On a robot's track-tensioning wheel, an M4 axle screw clamps the inner rings of the ball bearings. This part carries that clamp from the screw's head to the outer bearing, a 684 with a 4 mm bore, an inner ring 5.6 mm across and an outer ring of 9 mm that turns with the wheel. The bearing's face lies 6.5 mm inside the outer end of the wheel's hub, down a turning bore of 9.3 mm. The screw's head is 7.6 mm across and should seat level with that end. The clamp is 2,500 N and must not slacken in wet, dirty use. Make 40 a year.

Only the inner ring may be touched, so the collar ends in a nose 5.5 mm across and 1.2 mm long. With a 4.1 mm bore for the screw, the nose has 10.6 mm² of face, and 2,500 N puts 237 MPa on it. Ordinary 6061 aluminium yields only a little above that. 7075-T6 has about twice the margin, is light and turns cleanly from bar.

The other end has to support the whole screw head inside a bore that turns round it. A body of 8.4 mm covers the 7.6 mm head and leaves 0.45 mm a side to the wheel. A short cone joins body and nose, so the stress meets no sharp step. The length is 6.5 mm, which brings the head's seat level with the end of the wheel's hub and within reach of a key.

CAD program (CadQuery, mm):

```python
"""Idler collar."""

import cadquery as cq

SLEEVE_BORE, SLEEVE_D, SLEEVE_NOSE = 4.1, 5.5, 1.2
COLLAR_D = 8.4
COLLAR_L = 6.5

# (radius, z) corners, to revolve about z
COLLAR = [
    (COLLAR_D / 2, 0),
    (COLLAR_D / 2, COLLAR_L - 2 * SLEEVE_NOSE),
    (SLEEVE_D / 2, COLLAR_L - SLEEVE_NOSE),
    (SLEEVE_D / 2, COLLAR_L),
]

result = (
    cq.Workplane("XZ")
    .polyline([(SLEEVE_BORE / 2, 0), *COLLAR, (SLEEVE_BORE / 2, COLLAR_L)])
    .close()
    .revolve(360, (0, 0, 0), (0, 1, 0))
)
```
